Under a robot arm's foot plate stand three upright steel cheeks, each 12 thick, and their sloping front edges leave the bracket open toward a lathe. This part closes that slope against chips, coolant and knocks. From the outer face of the first cheek, the cheeks occupy 0 to 12, 293 to 305 and 388 to 400. Their edges are straight, rise at 50° and are 354 long from the foot to the underside of the foot plate. The cheeks carry the arm without its help. We build 100 brackets a year, each with one of these.

Nothing here calls for a bend or a hole, so the apron is a plain rectangle of 3 mm mild steel, laser-cut, welded to the cheeks and coated with them. It lies against the three edges, not between them, so one piece closes both bays and needs no fitting.

Its 400 width ends flush with the outer cheeks. Its length is 352, which is 2 less than the edge, so it doesn't strike the foot plate before it beds on the cheeks. The widest free bay is 293 - 12 = 281. At 3 mm the sheet is a quarter of the cheeks' thickness. It has no share of the arm's load to carry, only splashes and knocks.

CAD program (build123d, mm):

```python
"""Apron."""

import math
from functools import cache
from build123d import *

ARM_AT, ARM_TILT = (1544, -92, 391), 15
PLATE_T = 25
CHEEK_XS, CHEEK_T, APRON_FOOT, APRON_SLOPE = (1345, 1638, 1733), 12, (140, 95), 50


class Block(BasePartObject):
    """A box between two x, two y and two z."""

    def __init__(self, xs, ys, zs, mode=Mode.ADD):
        low = (min(xs), min(ys), min(zs))
        super().__init__(Solid.make_box(abs(xs[1] - xs[0]), abs(ys[1] - ys[0]), abs(zs[1] - zs[0]), Plane(low)), mode=mode)


def under_plate(y):
    """The height of the arm plate's underside."""
    slope = math.radians(ARM_TILT)
    return ARM_AT[2] + (y - ARM_AT[1]) * math.tan(slope) - PLATE_T / math.cos(slope)


def apron_top():
    rise, fall = math.tan(math.radians(ARM_TILT)), math.tan(math.radians(APRON_SLOPE))
    y = APRON_FOOT[0] - (under_plate(APRON_FOOT[0]) - APRON_FOOT[1]) / (rise + fall)
    return y, under_plate(y)


@cache
def make_apron():
    """Along x from the first cheek, and up the slope along y."""
    with BuildPart() as apron:
        Block((0, CHEEK_XS[2] + CHEEK_T - CHEEK_XS[0]), (0, math.dist(apron_top(), APRON_FOOT) - 2), (0, 3))
    return apron.part


result = make_apron()
```
